Design the rotating cup of a 35,000 rpm outrunner motor, which carries the magnets and seats the propeller of a racing quadcopter. On the motor's axis, from the frame's top face: a steel ring 13.33 mm across and 2.5 mm high presses in with its lower face at z = 3. Twelve magnets, each 21 degrees wide and 2.7 mm high on an 11.3 mm inner circle, are glued inside it from the same height and need even spacing. The shaft's 2.01 mm seat rises from a shoulder at z = 5.7. A fixed tube of 4 mm bore ends at that height too, and the coils reach z = 6.35 and need cooling air. The propeller's 5.8 mm hub sits flat at z = 8.1, with a gate mark 2 mm off its axis at any angle. It passes on 1.1 N and 10.7 mN m, and gets knocked in crashes. Yearly need: 12,000.

Speed and knocks call for a light, strong, true-running part, so it is turned from 7075-T6 and then milled. At 14 mm across it leaves a 0.35 mm wall round the steel ring.

Above the ring's seat, twelve pockets 0.2 mm deep space the magnets and stop them at their height; the ring itself stops on the teeth between the pockets. The boss gives the shaft a 2.4 mm long bore, 0.01 mm tight, with a chamfer to lead it in. At 3.6 mm across it stays clear of the fixed tube.

The floor at z = 6.7 clears the coils by 0.35 mm. The domed top is cut into eleven spokes, 0.75 mm wide, so air reaches the coils. A groove 1.2 mm wide and 0.6 mm deep, centred on a 2 mm radius, takes the propeller's gate mark wherever it lands, so the hub seats flat.

CAD program (FreeCAD, mm):

```python
"""Bell. The boss stands on the shaft's flange; the flux ring stops on the teeth between the magnets' pockets."""

import math
import FreeCAD as App
import Part
from FreeCAD import Vector

GATE_R = 2
BELL_D, BELL_Z, RIM_Z, BELL_TOP, BELL_FLAT_D = 14, 3, 6, 8.1, 6
BELL_FOOT_R, BELL_DOME_R = 6.8, 4.8
BELL_FLOOR_Z, BELL_FLOOR_R, BELL_BORE, BELL_BOSS_D, BELL_BOSS_Z, BELL_LEAD = 6.7, 0.762, 2, 3.6, 5.7, 0.2
RELIEF_W, RELIEF_H = 1.2, 0.6  # a groove under the propeller's hub takes the gate's vestige at any angle, so the hub seats flat
SPOKES, SPOKE_W, SPOKE_ROOT_R = 11, 0.75, 0.7
POLES = 12
MAGNET_ARC = 21
MAGNET_ID = 11.3
MAGNET_H = BELL_BOSS_Z - BELL_Z
RING_SEAT = 13.3
RING_H = 2.5
POCKET_ARC, POCKET_R, POCKET_CORNER = MAGNET_ARC + 1, 6.6, 0.6  # a pocket above the flux ring spaces and stops each magnet
LEAD_IN = 0.1

AXIS = Vector(0, 0, 1)


def polar(r, angle):
    return Vector(r * math.cos(math.radians(angle)), r * math.sin(math.radians(angle)), 0)


def flipped(p):
    return Vector(p.x, -p.y, p.z)


def line(*points):
    """The straight edges through points."""
    return Part.makePolygon(list(points)).Edges


def arc(start, middle, end):
    return [Part.Arc(start, middle, end).toShape()]


def section_line(*points):
    """The straight edges through (radius, height) points."""
    return line(*[Vector(r, 0, z) for r, z in points])


def spoke_window(reach=BELL_D / 2 + 1):
    """One window between two spokes, about +x."""
    half = 180 / SPOKES
    centre = (SPOKE_ROOT_R + SPOKE_W / 2) / math.sin(math.radians(half))
    inner = Vector(centre, 0, 0) + polar(SPOKE_ROOT_R, half + 90)
    outer = inner + polar(reach - centre, half)
    edges = line(inner, outer, flipped(outer), flipped(inner))
    edges += arc(flipped(inner), Vector(centre - SPOKE_ROOT_R, 0, 0), inner)
    return Part.Face(Part.Wire(edges))


def magnet_pocket():
    """One pocket about +x, open toward the axis."""
    half = POCKET_ARC / 2
    corner_r = POCKET_R - POCKET_CORNER
    corner_angle = half - math.degrees(math.asin(POCKET_CORNER / corner_r))
    inner = polar(MAGNET_ID / 2 - 1, half)  # in the open space inside the wall
    flank = polar(math.sqrt(corner_r**2 - POCKET_CORNER**2), half)
    corner = polar(corner_r, corner_angle) + polar(POCKET_CORNER, (half + 90 + corner_angle) / 2)
    rim = polar(POCKET_R, corner_angle)
    edges = line(flipped(flank), flipped(inner), inner, flank)
    edges += arc(flank, corner, rim)
    edges += arc(rim, Vector(POCKET_R, 0, 0), flipped(rim))
    edges += arc(flipped(rim), flipped(corner), flipped(flank))
    return Part.Face(Part.Wire(edges))


def polar_array(shape, count, start_angle=0):
    return [shape.rotated(Vector(0, 0, 0), AXIS, start_angle + i * 360 / count) for i in range(count)]


ring_top, bore, boss, wall = BELL_Z + RING_H, BELL_BORE / 2, BELL_BOSS_D / 2, MAGNET_ID / 2

# the dome's arc bulges outward from its chord
foot, flat = Vector(BELL_FOOT_R, 0, RIM_Z), Vector(BELL_FLAT_D / 2, 0, BELL_TOP)
chord = flat - foot
sagitta = BELL_DOME_R - math.sqrt(BELL_DOME_R**2 - (chord.Length / 2) ** 2)
dome = (foot + flat) * 0.5 + Vector(chord.z, 0, -chord.x) * (sagitta / chord.Length)

fillet_z = BELL_FLOOR_Z - BELL_FLOOR_R
bulge = BELL_FLOOR_R * (1 - math.sqrt(0.5))
relief_in, relief_out = GATE_R - RELIEF_W / 2, GATE_R + RELIEF_W / 2

section = section_line((BELL_FLAT_D / 2, BELL_TOP), (relief_out, BELL_TOP), (relief_out, BELL_TOP - RELIEF_H),
                       (relief_in, BELL_TOP - RELIEF_H), (relief_in, BELL_TOP), (bore, BELL_TOP),
                       (bore, BELL_BOSS_Z + BELL_LEAD), (bore + BELL_LEAD, BELL_BOSS_Z), (boss, BELL_BOSS_Z), (boss, fillet_z))
section += arc(Vector(boss, 0, fillet_z), Vector(boss + bulge, 0, BELL_FLOOR_Z - bulge), Vector(boss + BELL_FLOOR_R, 0, BELL_FLOOR_Z))
section += section_line((boss + BELL_FLOOR_R, BELL_FLOOR_Z), (wall - BELL_FLOOR_R, BELL_FLOOR_Z))
section += arc(Vector(wall - BELL_FLOOR_R, 0, BELL_FLOOR_Z), Vector(wall - bulge, 0, BELL_FLOOR_Z - bulge), Vector(wall, 0, fillet_z))
section += section_line((wall, fillet_z), (wall, ring_top), (RING_SEAT / 2, ring_top), (RING_SEAT / 2, BELL_Z + LEAD_IN),
                        (RING_SEAT / 2 + LEAD_IN, BELL_Z), (BELL_D / 2, BELL_Z), (BELL_D / 2, RIM_Z), (BELL_FOOT_R, RIM_Z))
section += arc(foot, dome, flat)
bell = Part.Face(Part.Wire(section)).revolve(Vector(0, 0, 0), AXIS, 360)

pocket = magnet_pocket().translated(Vector(0, 0, BELL_Z)).extrude(Vector(0, 0, MAGNET_H))
bell = bell.cut(polar_array(pocket, POLES))

window = spoke_window().translated(Vector(0, 0, RIM_Z)).extrude(Vector(0, 0, BELL_TOP - RIM_Z))
bell = bell.cut(polar_array(window, SPOKES, start_angle=180 / SPOKES))

result = bell.removeSplitter()
Part.show(result)
```
